Right-hand carrying arm of a front rack for folded fruit crates on a crawler; 30 a year. Datum: the upper pivot sleeve, measured forwards along the rack, which at rest slopes 5.5° down to the front, and upwards square to it.

- Two fixed sleeves, 20 mm in diameter and 6 mm long, stand on the hull's side, one 70 mm below the other, with large washers outside. The rack hangs on them and must swing up 18.5° about the upper one when its nose meets a slope.
- Crates rest 35 mm below the datum, from 182 to 780 mm forwards.
- A 3 mm cradle plate crosses the arm from 363 to 628 mm, flush under the crates.
- A front stop lies 17 mm above the datum, with an M6 screw 801 mm forwards and 18 mm inwards of the hull's side.
- Rack and crates weigh 31 kg, shared by two arms; allow three times that for jolts.
- The nose scrapes earth; hands touch the edges.

The lower edge scrapes along slopes and would soon lose any coating, so I use bare stainless 304, laser-cut and bent once. The 6 mm sleeves limit the thickness: 4 mm leaves 2 mm of play, so the arm swings freely under the washers.

The upper sleeve gets a 20.3 mm hole and the lower one a slot of that width, curved at 70 mm radius, whose ends stop the rack at rest and at 18.5°. Jolts put about 220 N m on one arm, so 3.1 kN on each sleeve and 39 MPa on the slot's edge.

The arm deepens from 40 mm at the nose to 70 mm towards the pivot, where bending is greatest, about 58 MPa. A 3 mm deep notch takes the cradle, so crates lie flat on both. At the nose a 34 mm tab is bent inwards for the stop's screw, which saves a welded bracket. Cut edges are brushed to 0.3 mm.

CAD program (CadQuery, mm):

```python
"""Right rack arm, drawn as the left one and then mirrored.

y runs rearwards from the crates' front end, and z upwards from their underside; the upper sleeve, the brief's datum, is at y = 780, z = 35.
In the finished part x runs inwards from the face next to the hull.
"""

from math import cos, degrees, radians, sin
import cadquery as cq

BEND = {2: 2, 3: 3, 4: 5, 5: 6, 6: 8, 8: 10}  # inside bend radius for each sheet thickness
CLEAR = {3: 3.4, 4: 4.5, 5: 5.5, 6: 6.6, 8: 9, 10: 11, 12: 14, 16: 17, 20: 21}  # clearance holes
EDGE_BREAK = 0.3  # brushed by hand onto the cut edges of the sheets that hands meet
HULL_HALF = 190
CRATE = (598, 398, 170)
ARM_X, ARM_T, ARM_NOSE, ARM_NOSE_TOP, ARM_TAB, ARM_DEEP, ARM_END = HULL_HALF + 1, 4, (-38, -4), 52, 34, (40, 70), 830
ARM_PIVOT, ARM_BOLTS, ARM_EYE, RACK_FLOAT = 780, (35, -35), 22, 18.5  # the rack hangs on the upper sleeves and floats up from the lower ones
RACK_SLEEVE = (13, 20, 6)
SLEEVE_PLAY = 0.3
CRADLE_FROM = 152
CRADLE_LONG = 265
CRADLE_T = 3
END_STOP_SCREW = 172


def outline(*corners):
    """A plate through the corners; a third number rounds that corner."""
    plate = cq.Workplane("YZ").polyline([c[:2] for c in corners]).close().extrude(ARM_T)
    for c in corners:
        if len(c) > 2:
            corner = cq.selectors.NearestToPointSelector((ARM_T / 2, c[0], c[1]))
            plate = plate.edges(corner).fillet(c[2])
    return plate


def float_slot():
    """The slot in which an arm rides on its lower sleeve; the front end carries the rack."""
    radius = ARM_BOLTS[0] - ARM_BOLTS[1]
    half = (RACK_SLEEVE[1] + SLEEVE_PLAY) / 2
    short = degrees(SLEEVE_PLAY / 2 / radius)
    start, end = short - 90, RACK_FLOAT - short - 90
    middle = (start + end) / 2

    def at(r, angle, along=0):
        a = radians(angle)
        return (ARM_PIVOT + r * cos(a) - along * sin(a), ARM_BOLTS[0] + r * sin(a) + along * cos(a))

    return (
        cq.Workplane("YZ")
        .moveTo(*at(radius + half, start))
        .threePointArc(at(radius + half, middle), at(radius + half, end))
        .threePointArc(at(radius, end, half), at(radius - half, end))
        .threePointArc(at(radius - half, middle), at(radius - half, start))
        .threePointArc(at(radius, start, -half), at(radius + half, start))
        .close()
        .extrude(ARM_T)
    )


def is_cut_edge(e):
    """Where the sheet's two faces meet the cuts, leaving out the edges through the sheet and the ends of the bend."""
    c = e.Center()
    through = abs(e.Length() - ARM_T) < 0.001
    bend_end = abs(c.y - sum(ARM_NOSE) / 2) < 0.001 and c.x > ARM_T - ARM_TAB + 0.001
    return not through and not bend_end


nose, notch = ARM_NOSE, (CRADLE_FROM - 0.5, CRADLE_FROM + CRADLE_LONG + 0.5)
top = ARM_BOLTS[0] + ARM_EYE
tail = [(ARM_END, -ARM_DEEP[1], 12), (ARM_END, -20, 20), (ARM_PIVOT + ARM_EYE, top, 20), (ARM_PIVOT - ARM_EYE, top, 20), (ARM_PIVOT - 3 * ARM_EYE, 0, 20)]
plate = outline(
    (nose[0], ARM_NOSE_TOP / 2), (nose[0], -ARM_DEEP[0], 4), (CRATE[0], -ARM_DEEP[1]), *tail,
    (notch[1], 0), (notch[1], -CRADLE_T), (notch[0], -CRADLE_T), (notch[0], 0), (nose[1], 0, 2), (nose[1], ARM_NOSE_TOP / 2),
)

outer = BEND[ARM_T] + ARM_T
tab = (
    cq.Workplane("XZ", origin=(0, nose[1], 0))
    .moveTo(ARM_T, ARM_NOSE_TOP / 2)
    .lineTo(ARM_T, ARM_NOSE_TOP - outer)
    .tangentArcPoint((ARM_T - outer, ARM_NOSE_TOP), relative=False)
    .lineTo(ARM_T - ARM_TAB, ARM_NOSE_TOP)
    .lineTo(ARM_T - ARM_TAB, ARM_NOSE_TOP - ARM_T)
    .lineTo(ARM_T - outer, ARM_NOSE_TOP - ARM_T)
    .tangentArcPoint((0, ARM_NOSE_TOP - outer), relative=False)
    .lineTo(0, ARM_NOSE_TOP / 2)
    .close()
    .extrude(nose[1] - nose[0])
)

arm = plate.cut(float_slot()).union(tab)
arm = arm.edges().filter(is_cut_edge).chamfer(EDGE_BREAK)

# the round holes keep their sharp edges
pivot_hole = (
    cq.Workplane("YZ", origin=(0, ARM_PIVOT, ARM_BOLTS[0]))
    .circle((RACK_SLEEVE[1] + SLEEVE_PLAY) / 2)
    .extrude(ARM_T)
)
screw_hole = (
    cq.Workplane("XY", origin=(END_STOP_SCREW - ARM_X, sum(nose) / 2, ARM_NOSE_TOP))
    .circle(CLEAR[6] / 2)
    .extrude(-ARM_T)
)

result = arm.cut(pivot_hole).cut(screw_hole).mirror("YZ")
```
